The backbone of a right robot hand; 100 a year. Origin: centre of the wrist, x to the thumb, y to the back, z to the fingers.

- Knuckles, little finger to index: x = -31.5, -10.5, 10.5, 31.5; z = 132, 135, 139, 136; y = 12. Behind each, a bearing 17 x 9 on a y axis, from y = 22 to 31. Two M2.5 screws, at (-21, 133.5) and (21, 137.5), each clamp a 6 mm washer over two outer rings from behind.
- Each finger's yoke has flat ears 3.5 mm below that axis, at y = 19 to 20.9. Stop them at ±23°.
- Drive blocks, 20.8 wide and 15 high, bear on y = 27, centred 45.5 below each knuckle; M3 threads at ±6.5. Above each, a slider 8.4 wide and its guide run in line with the knuckle, back to y = 27 and up to 13 below the knuckle; keep their way free.
- Wrist flange: face y = 23, shoulder z = 16, M3 threads at x = ±12.5, z = 20.
- Circuit board, 3 mm behind y = 31: M2 at (±24, 36), (±13.5, 108). Back cover: M2.5 at (±37, 62), (±37, 116).

Each finger presses its knuckle toward the wrist with 300 N; its drive block pulls back equally. Inside width: 85 mm.

The knuckle forces act well in front of the frame and try to fold it forward between bearings and drive blocks. I mill it from 7075-T6 plate and bore the four bearing seats in one set-up, so that the fingers stand parallel.

The web is 4 mm thick, from y = 27 to 31. Between bearings and blocks six ribs, 2.4 mm wide, stand 4 mm forward. The outer two are in fact 2.9 mm wide; the sum counts them as 2.4. Four fingers give 1,200 N x 16.3 mm = 19.5 N m. With about 1,160 mm⁴ and 5.3 mm to the ribs' edge, that makes some 90 MPa. The web alone would have less than a third of this stiffness.

The ribs meet the blocks' upper faces, and a 1 mm ledge holds each block from below. Each inner block meets two ribs, so its screws needn't carry the pull in shear. Each outer block meets only the rib at the frame's edge, 8.5 mm off its middle, and its two screws keep it from turning: 300 N x 8.5 mm / 13 mm = about 200 N of shear on each, which an M3 takes easily.

Each seat ends in a lip with a 14.5 mm hole, which stops the outer ring. Below it a saddle with 23° slopes catches the yoke's ears. Windows lighten the web; the stress above allows for the two that lie between the ribs. The frame is 83 mm wide.

The part in FreeCAD (millimetres):

```python
"""Right frame."""

import math

import FreeCAD as App
import Part
from FreeCAD import Vector

CORNER_R = 1.7
RUNNING = 0.03
TIGHT = 0.01
YOKE_H = 7
SPREAD_BEARING, SPREAD_BEARING_Y = (6, 17, 9), 10  # 30/6-2Z
KEEPER_D = 2.5
KEEPER_THREAD = 5.5
NUT_D = 6
FINE = 0.5
PIP_NUT_D = 7
BLOCK_TOP = -43
BLOCK_H = 15
BLOCK_Y = (-23, 15)
PIP_RISE = 5
BLOCK_SCREW_X = 6.5
SPREAD_STOP = 23
PITCH_X, KNUCKLE_Y, KNUCKLE_Z = 21, 12, (132, 135, 139, 136)
FINGERS = {name: ((k - 1.5) * PITCH_X, z) for k, (name, z) in enumerate(zip(("little", "ring", "middle", "index"), KNUCKLE_Z))}
FRAME_Y = (23, KNUCKLE_Y + BLOCK_Y[1], KNUCKLE_Y + SPREAD_BEARING_Y + SPREAD_BEARING[2])  # ribs, face, back
BRIDGE_Y, SADDLE_Y, SADDLE_W, SPREAD_BOSS = 21.2, 19.6, 13, 10
FRAME_W = 83
LEG_X = (21, 27)
HORN_Z = 20
FRAME_SCREW_X = 12.5
HORN_DROP = 4
LEDGE_H = 1
SPREAD_LIP = 14.5
RIB_W, RIB_X = 2.4, (4.6, 16.4, 39.8)
FRAME_WINDOWS = [(-17.5, -9.5, 52, 74), (9.5, 17.5, 52, 78), (-32, -21, 65, 73), (21, 32, 65, 76), (-28, -18, 101, 119), (18, 28, 101, 119)]
BACK_SCREWS = [(s * 37, z) for s in (-1, 1) for z in (62, 116)]
KEEPER_SCREWS = [(-PITCH_X, sum(KNUCKLE_Z[:2]) / 2), (PITCH_X, sum(KNUCKLE_Z[2:]) / 2)]
BOARD_SCREWS = [(s * x, z) for s in (-1, 1) for x, z in ((24, 36), (13.5, 108))]
SPREAD_SEAT = SPREAD_BEARING[1] - TIGHT


def patch(x0, x1, y0, y1, radius=0):
    """A rectangle between its edges."""
    corners = [(x0, y0), (x1, y0), (x1, y1), (x0, y1)]
    return outline(*[(x, y, radius) if radius else (x, y) for x, y in corners])


def outline(*corners):
    """A polygon through (x, y) or (x, y, radius), anticlockwise."""
    points = [Vector(c[0], c[1], 0) for c in corners]
    bends = []
    for k, corner in enumerate(corners):
        point = points[k]
        if len(corner) == 2:
            bends.append((point,))
            continue
        radius = corner[2]
        before = (points[k - 1] - point).normalize()
        after = (points[(k + 1) % len(points)] - point).normalize()
        half = before.getAngle(after) / 2
        reach = radius / math.tan(half)
        middle = point + (before + after).normalize() * (radius / math.sin(half) - radius)
        bends.append((point + before * reach, middle, point + after * reach))
    edges = []
    for k, bend in enumerate(bends):
        edges.append(Part.LineSegment(bends[k - 1][-1], bend[0]).toShape())
        if len(bend) == 3:
            edges.append(Part.Arc(*bend).toShape())
    return Part.Face(Part.Wire(edges))


def slot(x, y, length, width):
    """An upright slot about its centre."""
    r, h = width / 2, (length - width) / 2
    a, b = Vector(x + r, y - h, 0), Vector(x + r, y + h, 0)
    c, d = Vector(x - r, y + h, 0), Vector(x - r, y - h, 0)
    return Part.Face(Part.Wire([
        Part.LineSegment(a, b).toShape(),
        Part.Arc(b, Vector(x, y + h + r, 0), c).toShape(),
        Part.LineSegment(c, d).toShape(),
        Part.Arc(d, Vector(x, y - h - r, 0), a).toShape(),
    ]))


def turned(*profile):
    """A round body about z from its half section (diameter, z)."""
    points = [Vector(d / 2, 0, z) for d, z in profile]
    section = Part.Face(Part.makePolygon(points + points[:1]))
    return section.revolve(Vector(0, 0, 0), Vector(0, 0, 1), 360)


def placed(tool, spots, way):
    """Copies of a tool at spots, its z along way."""
    turn = App.Rotation(Vector(0, 0, 1), way)
    return [tool.transformed(App.Placement(spot, turn).toMatrix()) for spot in spots]


def drill(spots, way, d, depth, sink=0):
    """Holes from spots along way; sink is the diameter of a 90 degree countersink or lead-in."""
    mouth = [(sink, 0), (d, (sink - d) / 2)] if sink else [(d, 0)]
    return placed(turned((0, 0), *mouth, (d, depth), (0, depth)), spots, way)


PITCH = {1.6: 0.35, 2: 0.4, 2.5: 0.45, 3: 0.5, 4: 0.7, NUT_D: FINE, PIP_NUT_D: FINE}


def tap(spots, way, d, depth):
    """Blind threads, drilled three pitches deeper."""
    core, floor = d - PITCH[d], depth + 3 * PITCH[d]
    tool = turned((0, 0), (d, 0), (d, depth), (core, depth), (core, floor), (0, floor + 0.18 * core))
    return placed(tool, spots, way)


def slab(sketch, y0, y1):
    """A sketch in x and z, drawn out from y0 back to y1."""
    upright = sketch.rotated(Vector(0, 0, 0), Vector(1, 0, 0), 90)
    return upright.translated(Vector(0, y0, 0)).extrude(Vector(0, y1 - y0, 0))


def at_depth(spots, y):
    return [Vector(x, y, z) for x, z in spots]


BLOCK_MID = BLOCK_TOP + PIP_RISE - BLOCK_H / 2
FRAME_SCREWS = [(x + s * BLOCK_SCREW_X, z + BLOCK_MID) for x, z in FINGERS.values() for s in (-1, 1)] + [(s * FRAME_SCREW_X, HORN_Z) for s in (-1, 1)]


def make_right_frame():
    ribs, face, back = FRAME_Y
    half, knuckles, boss = FRAME_W / 2, list(FINGERS.values()), SPREAD_BOSS
    arch = [(half, KNUCKLE_Z[3] + boss - 1.5, boss), (PITCH_X / 2, KNUCKLE_Z[2] + boss + 1, 50), (-half, KNUCKLE_Z[0] + boss - 1.5, boss)]

    side = [(LEG_X[0] - 1, HORN_Z - HORN_DROP, 4), (LEG_X[1], HORN_Z + 3.3, 4), (LEG_X[1], 47, 4), (half, 47, 4)]
    web = slab(outline(*side, *arch, *[(-c[0], *c[1:]) for c in reversed(side)]), BRIDGE_Y, back)
    side = [(LEG_X[0], HORN_Z + 4, 3.3), (LEG_X[0], 48, 3.3), (6, 48, 2), (6, 68, 3.3)]
    openings = [outline(*side, *[(-c[0], *c[1:]) for c in reversed(side)])]
    openings += [patch(*window, 3.3) for window in FRAME_WINDOWS]
    web = web.cut([slab(opening, BRIDGE_Y, back) for opening in openings])

    # its ribs take the fingers' push from the bearings down to the drive blocks
    bridge = [
        slab(patch(x - PITCH_X / 2, x + PITCH_X / 2, z + BLOCK_MID + BLOCK_H / 2 + RUNNING, 160), ribs, face)
        for x, z in knuckles
    ]
    bridge = bridge[0].multiFuse(bridge[1:]).removeSplitter()
    rib_x = sorted(s * x for x in RIB_X for s in (-1, 1))
    bridge = bridge.cut([
        slab(patch(x0 + RIB_W / 2, x1 - RIB_W / 2, 0, KNUCKLE_Z[finger] - boss, CORNER_R), ribs, face)
        for x0, x1, finger in zip(rib_x, rib_x[1:], (0, 1, 1, 2, 3))
    ])

    thick = [slab(patch(-LEG_X[1], LEG_X[1], 0, 47), ribs, face)]
    thick += [slab(slot(s * sum(LEG_X) / 2, 40, 44, LEG_X[1] - LEG_X[0]), ribs, face) for s in (-1, 1)]
    thick.append(bridge)

    # a drive block sits between its ledge and its ribs
    ledges = []
    for x, z in knuckles:
        top = z + BLOCK_MID - BLOCK_H / 2 - RUNNING
        ledges.append(slab(patch(x - 6, x + 6, top - 2, top), face - LEDGE_H, face))

    lips = [slab(patch(x - PITCH_X / 2, x + PITCH_X / 2, z - boss, 160), BRIDGE_Y, ribs) for x, z in knuckles]

    # they stop the yokes
    ridge = -YOKE_H / 2 / math.cos(math.radians(SPREAD_STOP))
    eaves = ridge - SADDLE_W / 2 * math.tan(math.radians(SPREAD_STOP))
    saddle = slab(
        outline((0, ridge), (-SADDLE_W / 2, eaves), (-SADDLE_W / 2, -boss), (SADDLE_W / 2, -boss), (SADDLE_W / 2, eaves)),
        SADDLE_Y, BRIDGE_Y)
    saddles = [saddle.translated(Vector(x, 0, z)) for x, z in knuckles]

    plate = slab(patch(-2 * PITCH_X, 2 * PITCH_X, 0, 160), face, back)
    layers = plate.multiFuse(thick + lips).removeSplitter()
    frame = web.common(layers).multiFuse(ledges + saddles).removeSplitter()

    way = Vector(0, -1, 0)
    holes = drill(at_depth(knuckles, back), way, SPREAD_SEAT, SPREAD_BEARING[2], SPREAD_BEARING[1] + 0.6)
    holes += drill(at_depth(knuckles, back), way, SPREAD_LIP, back - SADDLE_Y)
    holes += drill(at_depth(FRAME_SCREWS, back), way, 3.2, 10, 6.72)
    holes += drill(at_depth(BOARD_SCREWS, back), way, 2, 10)
    holes += drill(at_depth(BACK_SCREWS, back), way, 2.5, 10)
    holes += tap(at_depth(KEEPER_SCREWS, back), way, KEEPER_D, KEEPER_THREAD)
    return frame.cut(holes).removeSplitter()


result = make_right_frame()
Part.show(result)
```
